When hedge shears snap shut, two identical stops meet end to end on the tool's centreline and take the blow. Each is fixed to a metal boss whose ridge is 17.5 mm from that centreline. The boss is 18 mm wide along the ridge, and its face falls away by 8 degrees on both sides of it. From the ridge stands a peg 10.5 mm long and 8.5 mm in diameter, with a 9.7 mm barb 3 to 4 mm up and a tapered end.

A normal stroke presses the stops together with about 180 N, and a user's full strength with about 525 N. They live outdoors in sun and rain and must not work loose or turn. The bench has no time for glue; 40,000 are needed a year.

EPDM rubber at 80 Shore A withstands weather and is firm enough for a 525 N squeeze; how far it gives is to be tested. It is compression moulded.

The tip lies exactly 17.5 mm from the ridge, so the pair meets on the centreline. That leaves 7 mm of solid rubber ahead of the peg to absorb the blow. The cone widens from 11 mm at the tip to 14 mm, then flares to a 21 mm foot that spreads the load on the boss.

The socket is a plain 7.9 mm bore. Stretched over the 8.5 mm peg it grips all round, and the barb bites in, so it pushes on without glue and the mould core needs no undercut. The foot reaches 1 mm down both sides of the ridge, which stops it rocking or turning. Three fine rings, 0.3 mm high, circle the cone and are small enough to strip from the mould.

The part in CadQuery (millimetres):

```python
"""Bumper."""

from math import radians, tan
import cadquery as cq

DRAFT = 8
BOSS_X = 17.5
BUMPER_FOOT_D, BUMPER_WAIST_D, BUMPER_TIP_D = 21, 14, 11
BUMPER_RIM, BUMPER_FLARE = 1.5, 7
RINGS, RING_R = (10.5, 13, 15.5), 0.3
SADDLE = 1  # the foot straddles the drafted boss, so that it neither rocks nor turns
PEG_L = 10.5
SOCKET_D = 7.9  # plain, and stretched over the peg; the barb bites into it


def cone_radius(z):
    """The radius of the cone between waist and tip at height z."""
    t = (BOSS_X - z) / (BOSS_X - BUMPER_FLARE)
    return (BUMPER_TIP_D + t * (BUMPER_WAIST_D - BUMPER_TIP_D)) / 2


bumper = (
    cq.Workplane("XZ")
    .moveTo(BUMPER_TIP_D / 2, BOSS_X)
    .lineTo(BUMPER_WAIST_D / 2, BUMPER_FLARE)
    .tangentArcPoint((BUMPER_FOOT_D / 2, BUMPER_RIM), relative=False)
    .lineTo(BUMPER_FOOT_D / 2, -SADDLE)
    .lineTo(0, -SADDLE)
    .lineTo(0, BOSS_X)
    .close()
    .revolve(360, (0, 0, 0), (0, 1, 0))
    .faces(">Z")
    .edges()
    .fillet(1)
)

rings = (
    cq.Workplane("XZ")
    .pushPoints([(cone_radius(z), z) for z in RINGS])
    .circle(RING_R)
    .revolve(360, (0, 0, 0), (0, 1, 0))
)

socket = (
    cq.Workplane("XY", origin=(0, 0, -SADDLE))
    .circle(SOCKET_D / 2)
    .extrude(SADDLE + PEG_L)
    .faces(">Z")
    .edges()
    .fillet(1)
)

saddle_x = SADDLE / tan(radians(DRAFT))
saddle = (
    cq.Workplane("XZ")
    .polyline([(0, 0), (-saddle_x, -SADDLE), (saddle_x, -SADDLE)])
    .close()
    .extrude(BUMPER_FOOT_D, both=True)
)

result = bumper.union(rings).cut(socket).cut(saddle)
```
